This is the right half of a toy bulldog's head, 100,000 a year, which meets the left half on the centre plane. With y rearward from the front hips and z up from the floor, in mm, 2.6 mm screws enter from the right at (-50.6, 96.2), (-45, 68.6) and (-23, 111) and bite in 5.4 mm bosses that end 18, 18 and 12 beyond the centre plane; the muzzle hangs on the first two screw positions by eyes of 7.4 mm, 14 left of that plane, and 8.3 mm, 14 right of it, and the brow by a 3.8 mm eye at (-44, 117), 19 out. The ear's 9 mm stalk, with a flat 3.6 below its axis, ends 26 out at (-45.5, 128.5), is screwed from inside and is pulled with 70 N, while a 14 mm neck spindle, rising 20° toward the nose through (-21.5, 91.5), turns the head by a tooth on top, 20 ahead of that point, which stands 0.8 proud on a sprung finger, has 45° flanks and lets the head go at 0.12 N m, and a body slot 16.7 wide, 20 below the axis, must stop it at 14°.

The shell needs a sculpted outside and many accurate seats inside, so it is moulded in ABS, 1.8 mm thick, and drawn sideways.

Three tubes cross the centre plane to reach the left bosses. Each ends in a socket 1.2 mm deep that centres its boss, and the first two are also the muzzle's hangers. A 3.4 mm peg carries the brow. A rebate along parts of the seam takes the left half's lip.

The ear sits in a flatted socket with a 1.8 mm floor. Under the 4.9 mm screw head, 70 N shears that floor at 70/(π x 4.9 x 1.8) = 2.5 MPa.

One wall alone would let the spindle rock, so a second wall, 1.4 mm thick, stands about 18 mm further forward. Its notch takes the spindle's tooth. Half of a 7 mm stop peg stands on the rear face, and the other shell brings the other half.

The part in build123d (millimetres):

```python
"""Right head shell."""

import math
from collections import namedtuple
from functools import cache
from build123d import *

WALL = 1.8
RIB = 1.3
DRAFT, BOSS_DRAFT = 0.6, 0.9  # degrees, on ribs and in bores, and round bosses
SKIN_DRAFT = 2  # degrees, on the sculpted outside
SEAM = 0.1  # play round the ear's stalk and, on the diameter, round the neck spindle
RELIEF, LINE_W = 0.6, 0.8  # depth of a panel line, and its width
S = "smooth"  # an outline runs through such a point without a corner
FRONT_HIP = (0, 57)
NECK_AT, NECK_RISE = (0, -21.5, 91.5), 20
NECK_GAP = 1.4
Mass = namedtuple("Mass", "blend centre radii full turn", defaults=(2, (0, 0, 0)))
Roll = namedtuple("Roll", "blend path")
Flat = namedtuple("Flat", "blend point outward")
Crease = namedtuple("Crease", "along line depth left right scored", defaults=(0,))
NECK_BACK = Vector(0, math.cos(math.radians(NECK_RISE)), -math.sin(math.radians(NECK_RISE)))
NECK_UP = Vector(1, 0, 0).cross(NECK_BACK)
NECK = Plane(NECK_AT, (1, 0, 0), NECK_BACK)
SKULL = (
    Mass(1, (0, -39, 105.5), (38.5, 40, 36.5), 2.3),  # cranium
    Mass(8, (0, -33, 83), (46, 27.5, 30), 2.7),  # cheeks
    Mass(9, (0, -53.5, 77.5), (39, 22, 24.5), 2.5),  # snout
    Mass(7, (16.5, -65, 84.5), (15.5, 16, 18.5), 2.2),  # jowl
    Flat(10, (0, -10, 131), (0, 0.75, 0.66)),  # nape
)
TEMPLE = (Mass(1.5, (29, -49.5, 116), (11.5, 15.5, 13.5)),)
EAR_RINGS = (
    Mass(0.6, (24.8, -43.5, 124.2), (7.8, 17, 17), 3.5, (0, -40, 0)),
    Mass(0.6, (27.8, -44, 126.2), (6.2, 11, 11), 3, (0, -36, 0)),
)
BROWS = (
    Roll(0.6, ((8.3, -76.7, 107.8, 5.8), (11.8, -72.3, 113.3, 7.9), (17.2, -65.3, 119.6, 9.1), (24, -57.8, 123.4, 8.6), (28.5, -53, 121, 8))),
    Mass(0.6, (0, -75.5, 114.5), (7, 6, 5.5), 2.4),  # knot between the brows
    Mass(1, (0, -76, 107), (5, 5, 6), 2.4),  # bridge of the nose
)
CHEEK_CREASES = (
    Crease("x", ((-45, 106), (-40.5, 102), (-37.5, 96), (-34, 88), (-32, 78), (-33.5, 70), (-39, 62)), 1.3, 2.2, 10, RELIEF),
    Crease("x", ((-52, 100), (-40, 108.7), (-29, 113.6), (-18, 118)), 0.8, 6, 2.4, RELIEF),
    Crease("x", ((-40, 143), (-28, 136), (-23.5, 127), (-22, 116), (-12, 110)), 0.5, 1.9, 1.9, RELIEF),
)
FACE_SEAM = [(-46.5, 40), (-48, 57, S), (-50, 71.5, S), (-52, 81, S), (-56.5, 92, S), (-62, 102.5), (-65, 104), (-62.5, 111, S), (-61, 116.5), (-56.5, 126),
             (-54.5, 132.6, S), (-48, 136.8, S), (-34, 137.3), (-28, 150), (20, 150), (20, 40)]  # y, z: the head shells lie inside it
CHEEK_GROOVES = [((-44.5, 92.8), (-36.5, 94.7)), ((-42, 84), (-32.5, 85)), ((-40.5, 75), (-31.5, 76.5)), ((-21, 112.5), (-16, 109)), ((-22, 108.3), (-17.5, 104.7))]
CHEEK_LINES = [((-39, 133.5), (-32, 128.5), (-28.5, 120), (-31, 112), (-41, 107)), ((-49, 98.5), (-43, 99.8), (-39.8, 98.8), (-38, 96.3))]  # round the ear; top of the cheek's panel
CHEEK_PIP = (-43, 88), 1.8  # place, diameter
EAR_STALK, EAR_STALK_D, EAR_FLAT, EAR_ROOT = (-45.5, 128.5), 9, 3.6, 26
Screw = namedtuple("Screw", "d pilot clear head_d head_h boss")
BIG = Screw(2.6, 2.05, 2.8, 4.9, 2.16, 5.4)
SEAT = 2  # plastic under the head of a sunken screw
PLAY = 0.2  # running clearance between mouldings
LEAD_IN = 0.3
LAP, LAP_T, LAP_PLAY = 1.2, 0.9, 0.1  # depth of lips and sockets; a lip's thickness; its play
HEAD_LAPS = (-35, 100), ((53, 83), (16, 41))
HEAD_SCREWS, HEAD_JOINT = [(-50.6, 96.2), (-45, 68.6), (-23, 111)], (18, 18, 12)  # y, z; and x where tube and boss meet
LUG_X = 14
BROW_PEG = (-44, 117)
PEG_D = 3.4
BROW_LEDGE = [(-47, 135.3), (-33, 135.3), (-33, 145), (-47, 145)], 16.2  # under the brow's seam: y, z; and x of its edge
NECK_D = 14
NECK_BORE = 8
HEAD_RIB = -20
NECK_RIB_T = 1.4
NECK_RIB_W = 22
NECK_FINGER = (15, 5, 2.2)
NECK_TOOTH = 0.8
NECK_STOP_R = 20
NECK_STOP_D = 7
X = Vector(1, 0, 0)
Z = Vector(0, 0, 1)
SIDE = Plane.YZ


def tan(degrees):
    return math.tan(math.radians(degrees))


def polar(at, radius, degrees):
    return at[0] + radius * math.cos(math.radians(degrees)), at[1] + radius * math.sin(math.radians(degrees))


def bearing(a, b):
    return math.degrees(math.atan2(b[1] - a[1], b[0] - a[0]))


def faired(points, steps=4):
    """More points, on a fair curve through the given ones."""
    ends = [[2 * a - b for a, b in zip(*pair)] for pair in (points[:2], points[:-3:-1])]
    p = [ends[0], *points, ends[1]]
    return [*([b + t / 2 * (c - a + t * (2 * a - 5 * b + 4 * c - d + t * (3 * (b - c) + d - a))) for a, b, c, d in zip(*p[i:i + 4])]
              for i in range(len(points) - 1) for t in (k / steps for k in range(steps))), points[-1]]


def distance_to(lump):
    """How far a point lies outside a mass, a roll or a flat."""
    if isinstance(lump, Flat):
        (a, b, c), level = Vector(lump.outward).normalized(), Vector(lump.outward).normalized().dot(Vector(lump.point))
        return lambda x, y, z: a * x + b * y + c * z - level
    if isinstance(lump, Mass):
        frame, (cx, cy, cz), n = Plane(Location((0, 0, 0), lump.turn)), lump.centre, lump.full
        axes = [(*(way / r), r) for way, r in zip((frame.x_dir, frame.y_dir, frame.z_dir), lump.radii)]

        def mass(x, y, z):
            total = slope = 1e-12
            for a, b, c, r in axes:
                u = abs(a * (x - cx) + b * (y - cy) + c * (z - cz))
                m = u ** (n - 1)
                total, slope = total + m * u, slope + (m / r) ** 2
            return (total - total ** (1 - 1 / n)) / slope ** 0.5 - 1e-3
        return mass
    path = faired(lump.path)
    spans = [(*a, *(v - u for u, v in zip(a, b)), math.dist(a[:3], b[:3]) ** 2) for a, b in zip(path, path[1:])]
    middle, reach = path[len(path) // 2][:3], max(math.dist(p[:3], path[len(path) // 2][:3]) + p[3] for p in path)

    def roll(x, y, z):
        best = math.dist((x, y, z), middle) - reach
        if best < lump.blend + 4:
            best = math.inf
            for ax, ay, az, r, dx, dy, dz, dr, square in spans:
                px, py, pz = x - ax, y - ay, z - az
                across = (px * dx + py * dy + pz * dz) / square
                across += dr / square * math.hypot(px - across * dx, py - across * dy, pz - across * dz)
                t = 0 if across < 0 else 1 if across > 1 else across
                best = min(best, math.hypot(px - t * dx, py - t * dy, pz - t * dz) - r - t * dr)
        return best
    return roll


def depth_of(crease):
    """How deep a crease cuts at a point; it runs out at both ends, and one seen from above also fades out down to the height of the front hips."""
    i, j = {"x": (1, 2), "y": (0, 2), "z": (0, 1)}[crease.along]
    line, wide, spans, length = faired(crease.line, 3), max(crease.left, crease.right), [], 0
    for a, b in zip(line, line[1:]):
        spans.append((*a, (b[0] - a[0]) / math.dist(a, b), (b[1] - a[1]) / math.dist(a, b), math.dist(a, b), length))
        length += math.dist(a, b)
    (u0, u1), (v0, v1) = ((min(c) - wide, max(c) + wide) for c in zip(*line))
    ease = lambda t: 0 if t < 0 else 1 if t > 1 else t * t * (3 - 2 * t)

    def depth(*p):
        if not (u0 < p[i] < u1 and v0 < p[j] < v1):
            return 0
        near, side, run = wide, 0, 0
        for au, av, du, dv, span, before in spans:
            along, across = (p[i] - au) * du + (p[j] - av) * dv, (p[j] - av) * du - (p[i] - au) * dv
            t = 0 if along < 0 else span if along > span else along
            if (gap := math.hypot(along - t, across)) < near:
                near, side, run = gap, across, before + t
        return crease.depth * ease(1 - near / (crease.left if side > 0 else crease.right)) * ease(min(run, length - run) / 7) * (ease((p[2] - FRONT_HIP[1]) / 25) if j == 1 else 1)
    return depth


def clay(*features, mirrored=True):
    """A form, as the distance from its surface: masses and rolls blend into it, flats pare it and creases score it, in the order given."""
    steps = [(depth_of(f), 0, 0) if isinstance(f, Crease) else (distance_to(f), f.blend, -1 if isinstance(f, Flat) else 1) for f in features]

    def form(x, y, z):
        x, d = abs(x) if mirrored else x, 1e3
        for measure, blend, way in steps:
            if way:
                a, b = way * d, way * measure(x, y, z)
                gap = blend - abs(a - b)
                d = way * ((a if a < b else b) - (gap * gap / (4 * blend) if gap > 0 else 0))
            else:
                d += measure(x, y, z)
        return d
    return form


def reach(form, start, way, grow=0.0, guess=1.0):
    """How far it is from start, along way, to the surface of the form."""
    (x, y, z), (a, b, c), inside, outside, r, step = start, way, None, None, guess, 0
    for _ in range(60):
        d = form(x + a * r, y + b * r, z + c * r) - grow
        if abs(d) < 0.0003:
            break
        inside, outside = ((r, d), outside) if d < 0 else (inside, (r, d))
        if inside and outside:
            r = inside[0] + (outside[0] - inside[0]) * min(max(inside[1] / (inside[1] - outside[1]), 0.03), 0.97)
        else:
            step = min(max(1.2 * abs(d), 2 * step), 3)
            r = max(r - math.copysign(step, d), r / 2)
    return r


def skin(form, spine, across, pull, grid, grow=0.0, skirt=3.0):
    """Lofts the half of a form that faces the pull, through sections along its spine. Each section is drafted, and runs on past the spine as a skirt.
    grid: sections, points in each, and how much the sections crowd to the middle. grow moves the surface outward: -WALL gives the room inside."""
    spine, across, pull = [Vector(p) for p in spine], Vector(across).normalized(), Vector(pull).normalized()
    along = across.cross(pull).normalized()
    along *= math.copysign(1, along.dot(spine[-1] - spine[0]))
    for end, last in ((0, 1), (-1, -2)):
        way = (spine[end] - spine[last]).normalized()
        spine[end] += way * reach(form, spine[end], way, grow)
    fair, levels = [Vector(*p) for p in faired([tuple(p) for p in spine], 12)], [p.dot(along) for p in spine]
    count, points, crowd, wires, radii = *grid, [], [0] * grid[1]
    knots = [0, 0, 0, *range(points + 2), points + 1, points + 1, points + 1]
    first = math.acos(1 - 0.24 / (levels[-1] - levels[0]))
    for i in range(count):
        turn = math.pi * i / (count - 1)
        s = -math.cos(first + (1 - 2 * first / math.pi) * (turn + crowd * math.sin(2 * turn)))
        level = levels[0] + (levels[-1] - levels[0]) * (s + 1) / 2
        a, b = next(((a, b) for a, b in zip(fair, fair[1:]) if b.dot(along) >= level), fair[-2:])
        centre = a + (b - a) * ((level - a.dot(along)) / (b - a).dot(along))
        start, ways, section = tuple(centre), list(zip(across, pull)), []
        right, high, left = (reach(form, start, way, grow) for way in (across, pull, -across))
        for j in range(points):
            t = math.pi * j / (points - 1)
            v, w = math.cos(t) * (right if 2 * j < points else left), math.sin(t) * high
            v, w = v / math.hypot(v, w), w / math.hypot(v, w)
            radii[j] = reach(form, start, [v * p + w * q for p, q in ways], grow, radii[j] if i > 3 else radii[j - 1] if j else right)
            section.append([v * radii[j], w * radii[j]])
        section = [[0, -skirt], [0, -skirt / 3], *section, [0, -skirt / 3], [0, -skirt]]
        for side, run in ((1, section[len(section) // 2::-1]), (-1, section[len(section) // 2:])):
            for upper, lower in zip(run, run[1:]):
                lower[0] = side * max(side * lower[0], side * upper[0] + tan(SKIN_DRAFT) * abs(upper[1] - lower[1]))
        poles = [centre + across * v + (pull - along * (s * tan(BOSS_DRAFT))) * w for v, w in section]
        wires.append(Wire([Edge.make_bspline(poles, knots, 3), Edge.make_line(poles[-1], poles[0])]))
    return Solid.make_loft(wires)


def outline(points, grow=0.0):
    """A closed wire through the points, moved outward by grow."""
    flat = [Vector(*p[:2]) for p in points]
    turn = math.copysign(1, sum(a.cross(b).Z for a, b in zip(flat, flat[1:] + flat[:1])))
    normals = [(b - a).normalized().cross(Z) * turn for a, b in zip(flat, flat[1:] + flat[:1])]
    flat = [p + (m + n) * (grow / (1 + m.dot(n))) for p, m, n in zip(flat, normals[-1:] + normals, normals)]
    corners = [i for i, p in enumerate(points) if len(p) == 2]
    runs = [(flat + flat)[a:b + 1] for a, b in zip(corners, [*corners[1:], corners[0] + len(flat)])]
    return Wire([Edge.make_spline(run) if len(run) > 2 else Edge.make_line(*run) for run in runs])


def prism(plane, points, start, end, draft=0.0, grow=0.0):
    """The outline drawn from start to end along the plane's normal; it narrows toward end by the draft."""
    low, high = (plane.offset(h) * outline(points, g) for h, g in ((start, grow), (end, grow - tan(draft) * abs(end - start))))
    return Solid.make_loft([low, high], True) if draft else Solid.extrude(Face(low), plane.z_dir * (end - start))


def turned(plane, at, profile):
    """A body of revolution about the plane's normal through at; profile: (diameter, height) from one end to the other."""
    corners = [(0, 0, profile[0][1]), *((d / 2, 0, h) for d, h in profile if d), (0, 0, profile[-1][1])]
    return plane * (Pos(*at) * Solid.revolve(Face(Wire.make_polygon(corners)), 360, Axis.Z))


def post(plane, at, d, tip, root, draft=BOSS_DRAFT):
    """A boss or a core pin: d across at its tip, and wider toward its root by the draft."""
    return turned(plane, at, [(d, tip), (d + 2 * tan(draft) * abs(root - tip), root)])


def box(u0, u1, v0, v1):
    return [(u0, v0), (u1, v0), (u1, v1), (u0, v1)]


def both(half):
    """An outline from its left half."""
    return [*half, *((-p[0], *p[1:]) for p in reversed(half) if p[0])]


def slab(x0, x1, y0, y1, z0, z1):
    return Solid.make_box(x1 - x0, y1 - y0, z1 - z0, Plane((x0, y0, z0)))


def rib(points, tip, root=60):
    """A rib that stands on a side wall: its outline at the tip, thicker toward the wall by the draft."""
    return prism(SIDE, points, tip, root, -DRAFT)


def flank(form, at, start=0):
    """Where a form's left side lies at y, z."""
    return Vector(start + reach(form, (start, *at), (1, 0, 0)), *at)


def groove(form, a, b, width):
    """A short groove in a form's left side, from a to b (y, z), where it runs out in a point."""
    first, last, way = flank(form, a), flank(form, b), bearing(a, b)
    upper, lower = (flank(form, polar(a, width / 2, way + side)) for side in (90, -90))
    out = (last - first).cross(upper - lower).normalized()
    floor = Plane(first, z_dir=out * math.copysign(1, out.X)).offset(-0.6)
    edges = [polar(a, 0.8, way + 180), polar(a, width / 2, way - 60), polar(b, 0.2, way - 90), polar(b, 0.2, way + 90), polar(a, width / 2, way + 60)]
    return prism(SIDE, edges, min(first.X, last.X) - 3, max(first.X, last.X) + 3, -2) & floor * slab(-30, 30, -30, 30, 0, 30)


def band(line, one, other):
    """The outline of a band along a curve, between two distances to its right."""
    ways = [bearing(a, b) - 90 for a, b in zip([line[0], *line], [*line[1:], line[-1]])]
    out, back = ([polar(p, side, way) for p, way in zip(line, ways)] for side in (one, other))
    return [p for run in (out, back[::-1]) for p in (run[0], *((*q, S) for q in run[1:-1]), run[-1])]


def panel_line(line):
    """A thin band along a line (y, z), through the left side."""
    return prism(SIDE, band(line, LINE_W / 2, -LINE_W / 2), 6, 60)


def laps(room, centre, runs, rebate=False, grow=0.0):
    """The lips that stand across a seam, along the rim of the room inside; or the rebates for them in the other half, drawn on the left."""
    rim = room.intersect(SIDE * Face.make_rect(400, 400)).edges()
    points = [tuple(edge.position_at(k / 200))[1:] for edge in rim for k in range(201)]
    sides, solids = (LAP_T + LAP_PLAY + grow, -WALL) if rebate else (LAP_T, LAP_PLAY), []
    for first, last in runs:
        count, spare = round((last - first) / 3) + 2, (1 + 2 * grow) * rebate
        ways = [first - spare, *(first + (last - first) * k / count for k in range(1, count)), last + spare]
        line = [min(points, key=lambda p: abs((bearing(centre, p) - way + 180) % 360 - 180)) for way in ways]
        solids.append(prism(SIDE, band(line, *sides), *((-1, LAP + PLAY + grow) if rebate else (-LAP, 0.5))))
    return solids


def screw_tube(at, joint, screw, slack=0.0):
    """The tube that takes a screw across from a right shell, and its bore, with a socket for the boss; drawn on the left, to be mirrored."""
    bore = screw.head_d + PLAY + slack
    fit, clear = screw.boss + LAP_PLAY + slack, screw.clear + slack
    socket = [(fit + 2 * LEAD_IN, -joint - LAP), (fit + 0.04, LEAD_IN - joint - LAP), (fit, -joint)]
    return (post(SIDE, at, bore + 2, -joint - LAP, 60),
            turned(SIDE, at, [*socket, (clear, -joint), (clear, SEAT - joint), (bore, SEAT - joint), (bore + 2 * tan(DRAFT) * (70 + joint), 70)]))


HEAD_BACK = Flat(3, NECK.offset(-NECK_GAP / 2).origin, NECK_BACK)
FINE = (116, 121, 0.05)
PLAIN = (56, 61, 0.1)
MID_WALL = 0.5 - WALL  # bosses and ribs reach this far into a wall


def shown(creases, grow):
    """Creases score the outside; the room inside follows only the deep ones, and gently."""
    return creases if grow > -1 else [c._replace(depth=c.depth + c.scored - 0.6, left=c.left + 4, right=c.right + 4) for c in creases if c.depth + c.scored > 1]


def grid_for(grow):
    return PLAIN if grow else FINE


def on_neck(back, up):
    """y, z of a point beside the neck's axis."""
    return tuple(NECK.origin + NECK_BACK * back + NECK_UP * up)[1:]


def cheek_form(grow=0.0):
    return clay(*SKULL, *shown(CHEEK_CREASES, grow), *TEMPLE, *EAR_RINGS, BROWS[0], HEAD_BACK, Flat(2, NECK.offset(-56).origin, -NECK_BACK))


@cache
def cheek_skin(grow=0.0):
    return skin(cheek_form(grow), [NECK.offset(t).origin for t in (-8, -45)], NECK_UP, X, grid_for(grow), grow, 3 - grow)


def shell_zone(grow=0.0):
    """Where the left head shell lies."""
    return prism(SIDE, FACE_SEAM, 0, 70, -DRAFT, grow - 0.3)


def neck_rib(at):
    """A second wall that carries the neck spindle."""
    return rib([on_neck(*corner) for corner in box(at - NECK_RIB_T / 2, at + NECK_RIB_T / 2, -NECK_RIB_W / 2, NECK_RIB_W / 2)], 0.05)


def neck_tooth(grow=0.0):
    """The outline of the tooth on top of the spindle's finger, with flanks at 45 degrees."""
    root, tip = NECK_BORE / 2 + NECK_FINGER[2] - SEAM, NECK_D / 2 + NECK_TOOTH + grow
    return both([(0.3 + tip - root, -root), (0.3, -tip)])


def ear_stalk(grow=0.0, end=44):
    """Round, with a flat underneath that keeps the ear from turning."""
    y, z = EAR_STALK
    return post(SIDE, EAR_STALK, EAR_STALK_D + 2 * grow, EAR_ROOT, end) & rib(box(y - 9, y + 9, z - EAR_FLAT - grow, z + 9), 20)


@cache
def head_half():
    """What both head shells have in common, drawn on the left."""
    form, (y, z) = cheek_form(), EAR_STALK
    with BuildPart() as half:
        add([cheek_skin(), post(NECK, (0, NECK_STOP_R), NECK_STOP_D, NECK_GAP / 2 + WALL, -WALL, 0)])
        add(shell_zone(), mode=Mode.INTERSECT)
        add([groove(form, a, b, 2.6) for a, b in CHEEK_GROOVES], mode=Mode.SUBTRACT)
        add(Compound([*map(panel_line, CHEEK_LINES), post(SIDE, *CHEEK_PIP, 30, 60, 0)]) - cheek_skin(-RELIEF), mode=Mode.SUBTRACT)
        socket = post(SIDE, EAR_STALK, EAR_STALK_D + 2 * RIB, EAR_ROOT - WALL, 60) + rib(box(y - 4.5, y + 4.5, z, z + 14), EAR_ROOT - WALL)
        add(cheek_skin(-WALL).cut(socket, rib(*BROW_LEDGE), neck_rib(HEAD_RIB), post(SIDE, BROW_PEG, PEG_D, LUG_X - 3, 60)), mode=Mode.SUBTRACT)
        add([ear_stalk(SEAM, 60), post(SIDE, EAR_STALK, BIG.clear, 20, EAR_ROOT + 1)], mode=Mode.SUBTRACT)
        add([post(NECK, (0, 0), NECK_D + SEAM, HEAD_RIB - 2, 2, 0), prism(NECK, neck_tooth(0.02), HEAD_RIB - 2, HEAD_RIB + 2)], mode=Mode.SUBTRACT)
    return half.part


tubes, bores = zip(*(screw_tube(at, x, BIG) for at, x in zip(HEAD_SCREWS, HEAD_JOINT)))
with BuildPart() as shell:
    add(head_half())
    add((cheek_skin(MID_WALL) + slab(-30, 1, -90, 20, 40, 150)) & Compound(tubes))
    add([*bores, *laps(cheek_skin(-WALL), *HEAD_LAPS, True)], mode=Mode.SUBTRACT)
    mirror(about=Plane.YZ, mode=Mode.REPLACE)

result = shell.part
```
